- Job: the front frame of a hand-held robot pendant. It holds a touch computer in its housing and keeps splashes out round the screen.
- Datum: centre of the housing's flat front rim, which measures 232 × 182 mm with 16 mm corners.
- The computer is 204 × 146 mm with 6 mm corners. Its glass stands 2 mm above the datum, and 194 × 136 mm of it must stay open.
- A foam gasket lies on the glass's border, 3 mm thick, to be squeezed to 2 mm.
- The housing has six pockets, 9 mm wide and 5 mm deep, at x = 0 and ±100, y = ±82. A 2.9 mm tapping screw comes up through each from behind and ends 1.5 mm above the datum.
- No screw may show at the front.
- Gloved hands, knocks; 200 a year, without moulds.

The gasket sets the depth. Glass at 2 mm plus 2 mm of squeezed foam puts the frame's inner face 4 mm above the rim. With a 2 mm lip over it, the frame is 6 mm thick. The lip covers 5 mm of glass on every side, enough to press the gasket.

The recess is 205.2 × 147.2 mm, which leaves the computer 0.6 mm all round.

A screw that ends 1.5 mm above the rim would hardly hold in a flat frame. Six bosses, 8 mm across, therefore reach 4.5 mm down into the housing's pockets and give each screw 6 mm of thread. Their 2.3 mm holes stop 2.5 mm under the front, so nothing shows. The 1 mm of play across the pockets leaves room for shrinkage. In depth the bosses have 0.5 mm of play. With the pockets' full 5 mm they would have none, and a boss that comes out 0.2 mm long, by print or paint, would hold the frame 0.2 mm off the rim.

Powder-printed PA12 needs no mould and takes tapping screws; paint seals it. A 3 mm chamfer runs round the outer front edge, where hands and benches meet it.

The part in OpenSCAD (millimetres):

```openscad
// Pendant bezel. z = 0 is the housing's back; its front rim, the brief's datum, lies at z = 34.

$fn = 96;

PENDANT_W = 232;
PENDANT_H = 182;
PENDANT_T = 40;
PENDANT_R = 16;
PENDANT_EDGE = 3;
BEZEL_T = 6;
BEZEL_RECESS = 4;
TABLET = [204, 146, 9];
SCREEN = [194, 136];
PENDANT_SCREWS = [for (x = [-100, 0, 100], y = [-82, 82]) [x, y]];
BEZEL_BOSS = 8;
BEZEL_BOSS_H = 4.5;  // ends 0.5 above the floor of the housing's pocket
SHELL_T = PENDANT_T - BEZEL_T;
eps = 0.01;

module rounded_rectangle(w, h, r) {
    offset(r = r)
        square([w - 2 * r, h - 2 * r], center = true);
}

// Rounded plate with its top outer edge chamfered
module plate() {
    hull()
        for (x = [-1, 1], y = [-1, 1])
            translate([x * (PENDANT_W / 2 - PENDANT_R), y * (PENDANT_H / 2 - PENDANT_R), 0]) {
                cylinder(r = PENDANT_R, h = BEZEL_T - PENDANT_EDGE);
                translate([0, 0, BEZEL_T - PENDANT_EDGE])
                    cylinder(r1 = PENDANT_R, r2 = PENDANT_R - PENDANT_EDGE, h = PENDANT_EDGE);
            }
}

module bezel() {
    difference() {
        union() {
            translate([0, 0, SHELL_T])
                plate();
            for (p = PENDANT_SCREWS)
                translate([p[0], p[1], SHELL_T - BEZEL_BOSS_H])
                    cylinder(d = BEZEL_BOSS, h = BEZEL_BOSS_H + eps);
        }

        // Screen opening
        translate([0, 0, SHELL_T - eps])
            linear_extrude(BEZEL_T + 2 * eps)
                rounded_rectangle(SCREEN[0], SCREEN[1], 3);

        // Tablet recess
        translate([0, 0, SHELL_T - eps])
            linear_extrude(BEZEL_RECESS + eps)
                rounded_rectangle(TABLET[0] + 1.2, TABLET[1] + 1.2, 6);

        // Blind screw holes
        for (p = PENDANT_SCREWS)
            translate([p[0], p[1], SHELL_T - BEZEL_BOSS_H - eps])
                cylinder(r = 1.15, h = 8 + eps);
    }
}

bezel();
```
